- Joins a linear actuator's eye to a pair of lugs; two such joints lift each cleaning tool of a floor robot.
- Datum: the outer face of the first lug, along the pin's axis.
- Lugs: 3 mm plates from 0 to 3 and from 18 to 21 mm, with 6.2 mm holes, or 6.2 mm wide slots in which the pin slides 12 mm.
- Eye between the lugs: 14.6 mm wide at one joint, a round 14 mm rod at the other, each with a 6.05 mm bore.
- Load: 500 N across the pin if the tool jams.
- The joint must come apart with hand tools, reached from one side at a time.
- Dirty water and detergent.
- 4,000 a year.

With 500 N in the middle of an 18 mm span, spread over the eye, the bending moment is 500 × (18/4 − 14/8) = 1,375 N mm at the narrower eye. A 6 mm pin has a section modulus of 21 mm³, so it sees 66 MPa. That suits stainless 303, which also turns cleanly and resists the water.

The shank is 5.96 mm, a running fit in the eye. A 10 mm head, 2 mm thick, stops it at one lug. At the other, a 5 mm groove takes a standard retaining ring, which a screwdriver removes. Head and groove are 21.2 mm apart, so the lugs have 0.2 mm of play and the pin can slide in a slot without binding. The end has a 0.5 mm chamfer to find the second hole. Everything is turned in one setting from bar.

CAD program (build123d, mm):

```python
"""Actuator pin."""

from build123d import *

PLATE = 3
LINK_GAP = 1.5
LINK_BUSH_L = 4.5
LUG_X = 7.5
PINS = {"link": (8, 6, 0.7, LINK_BUSH_L + LINK_GAP + PLATE + 0.5), "actuator": (6, 5, 0.7, 2 * (LUG_X + PLATE) + 0.2)}  # shank, DIN 6799 groove, clip, grip


def outline(plane, points, radius=0):
    """A sketch through those corners, all rounded by radius or each by its own third number."""
    with BuildSketch(plane) as sketch:
        turn = sum(a[0] * b[1] - a[1] * b[0] for a, b in zip(points, [*points[1:], points[0]]))
        Polygon(*[p[:2] for p in (points if turn > 0 else points[::-1])], align=None)
        for p in points:
            if r := p[2] if len(p) > 2 else radius:
                fillet(sketch.vertices().sort_by_distance((p[0], p[1], 0))[0], r)
    return sketch.sketch


PIN_HEAD = 2


def pin_profile(kind):
    """Half section of a headed pin with a clip groove; its head lies under z = 0."""
    shank, groove, clip, grip = PINS[kind]
    r, head, end = shank / 2 - 0.02, shank / 2 + 2, grip + clip + 2.3
    return [(0, -PIN_HEAD), (head, -PIN_HEAD), (head, 0), (r, 0), (r, grip), (groove / 2, grip), (groove / 2, grip + clip + 0.05), (r, grip + clip + 0.05), (r, end - 0.5), (r - 0.5, end), (0, end)]


profile = pin_profile("actuator")

with BuildPart() as piece:
    revolve(outline(Plane.XZ, profile), Axis.Z)

result = piece.part
```
